A metal handle on a drive tray needs a front face that lets air through. Datum: the handle's front plane at mid-height, x 0 at the hub's inner end; x right, y rearward.

The face rests at y 2.2 on the hub, x -6.3 to 0, and on an end post, x 38.5 to 40.3. Between them the handle is open to the rear. Its cheeks' inner faces are 12.4 apart. Each has a groove 0.4 deep and 5.6 wide at x 20.9, from y 2.05 to the rear. The handle's outline ends at x -11.3 on the left, and on the right along x = 44.6 - 0.55y. Left of x -6.3 a metal arm fills z ±4.8 behind y 2.2.

Air goes on at y 7.6 through ducts at x 1.3 to 14.4, 16 to 25.8 and 27.4 to 37.2, 10.3 high. A thumb presses mid-span with 50 N. Fit it without glue or screws. UL 94 V-0, 500,000 a year.

The thumb's 50 N acts on a 38.5 mm span, so the face needs depth. The duct's upper and lower walls supply it: two webs about 1.3 mm thick and 7 mm deep. They see 50 x 38.5 / 4 = 481 N·mm, or about 25 MPa, which PC-ABS V0 carries.

Three openings, 9.4 mm high and as wide as the ducts behind, give 307 mm² for air. They widen rearward by 0.6 degrees so that the core draws out.

Two barbs, 5 mm wide, snap into the cheeks' grooves with 0.3 mm of overlap. They sit at mid-span, where both web and cheek can give. Their square fronts hold at y 2.2, and long ramps behind ease them in. Gussets at the left end pass above and below the metal arm. The face has a sunk field, 0.8 mm deep, and a small round recess.

CAD program (FreeCAD, mm):

```python
"""Lever insert: the handle's face. x 0 lies 25.2 to the right of the hub's inner end."""

import FreeCAD as App
import Part
from FreeCAD import Vector
from math import cos, radians, sin, tan

LEVER_X, LEVER_D, CHEEK = (-36.5, 19.4), 7.1, 6.2   # CHEEK: half the gap between the cheeks
SLANT = 0.55                                        # of the handle's right end, per mm of depth
SEAT = 2.2
HUB_X, END_X = (-31.5, -25.2), (13.3, 15.1)         # hub and end post at the seat
PLAY, DRAFT, WALL = 0.15, 0.6, 1.2
DUCTS, DUCT_Z = ((-23.9, -10.8), (-9.2, 0.6), (2.2, 12)), 4.7
INSERT_X, FIELD_X, FIELD_Z, FIELD_DEPTH = -35.8, (-34.7, 17.4), 5.15, 0.8
RECESS_X, RECESS_D = -29, 3.4
BARB_X, BARB_W, BARB_H = sum(DUCTS[1]) / 2, 5, 0.4


def seam(y):
    """Where the lever's slanted end lies at depth y."""
    return LEVER_X[1] - SLANT * y


def outline(x, height, y, r=0):
    """A rectangle at depth y, centred on z 0, with corners of radius r."""
    z = height / 2
    if not r:
        return Part.makePolygon([
            Vector(x[1], y, z), Vector(x[0], y, z), Vector(x[0], y, -z), Vector(x[1], y, -z), Vector(x[1], y, z),
        ])
    centres = [(x[1] - r, z - r), (x[0] + r, z - r), (x[0] + r, r - z), (x[1] - r, r - z)]
    corners = []
    for i, (cx, cz) in enumerate(centres):
        angles = [radians(90 * i + a) for a in (0, 45, 90)]
        corners.append([Vector(cx + r * cos(a), y, cz + r * sin(a)) for a in angles])
    edges = []
    for i, corner in enumerate(corners):
        edges.append(Part.Arc(*corner).toShape())
        edges.append(Part.LineSegment(corner[2], corners[(i + 1) % 4][0]).toShape())
    return Part.Wire(edges)


def prism(x, height, y, draft, r=0):
    """A moulded block, x[0] to x[1] wide at y[0], that narrows by the draft toward y[1]; a negative draft widens."""
    inset = abs(y[1] - y[0]) * tan(radians(draft))
    start = outline(x, height, y[0], r)
    end = outline((x[0] + inset, x[1] - inset), height - 2 * inset, y[1], r - inset if r else 0)
    return Part.makeLoft([start, end], True, True)


def mirrored(shape):
    """The shape's twin on the other side of the XY plane."""
    return shape.mirror(Vector(0, 0, 0), Vector(0, 0, 1))


left, half = INSERT_X, CHEEK - 0.1

# face, gussets above and below the metal arm, and the duct behind the vents
face = Part.makeBox(seam(SEAT) - left, SEAT, 2 * half, Vector(left, 0, -half))
front_ends = [e for e in face.Edges if abs(e.CenterOfMass.y) < 1e-6 and abs(e.CenterOfMass.z) < 1e-6]
face = face.makeFillet(0.3, front_ends)

z = half - WALL
gusset = Part.Face(Part.makePolygon([
    Vector(left + 0.2, SEAT, z),
    Vector(HUB_X[0] - 0.2, SEAT, z),
    Vector(-33.5, 4.5, z),
    Vector(-34.1, 4.5, z),
    Vector(left + 0.2, SEAT, z),
])).extrude(Vector(0, 0, WALL))
duct = prism((HUB_X[1] + PLAY, END_X[0] - PLAY), 2 * half, (SEAT, LEVER_D - 0.1), DRAFT)

# barbs that snap into the cheeks at mid-span, where the duct's wall and the cheek both give
x = BARB_X - BARB_W / 2
barb = Part.Face(Part.makePolygon([
    Vector(x, SEAT, half - 0.5),
    Vector(x, SEAT, half + BARB_H),
    Vector(x, SEAT + 0.5, half + BARB_H),
    Vector(x, SEAT + 2.8, half - 0.5),
    Vector(x, SEAT, half - 0.5),
])).extrude(Vector(BARB_W, 0, 0))

lever_insert = face.multiFuse([gusset, mirrored(gusset), duct, barb, mirrored(barb)]).removeSplitter()

# sunk field, vents and round recess
lever_insert = lever_insert.cut(prism(FIELD_X, 2 * FIELD_Z, (0, FIELD_DEPTH), 5, r=0.4))
for x in DUCTS:
    lever_insert = lever_insert.cut(prism(x, 2 * DUCT_Z, (FIELD_DEPTH, LEVER_D), -DRAFT, r=0.3))
recess = Vector(RECESS_X, FIELD_DEPTH, 0)
lever_insert = lever_insert.cut(Part.makeCylinder(RECESS_D / 2, 0.45, recess, Vector(0, 1, 0)))
lever_insert = lever_insert.cut(Part.makeCylinder(0.5, SEAT, recess, Vector(0, 1, 0)))

result = lever_insert.removeSplitter()
Part.show(result)
```
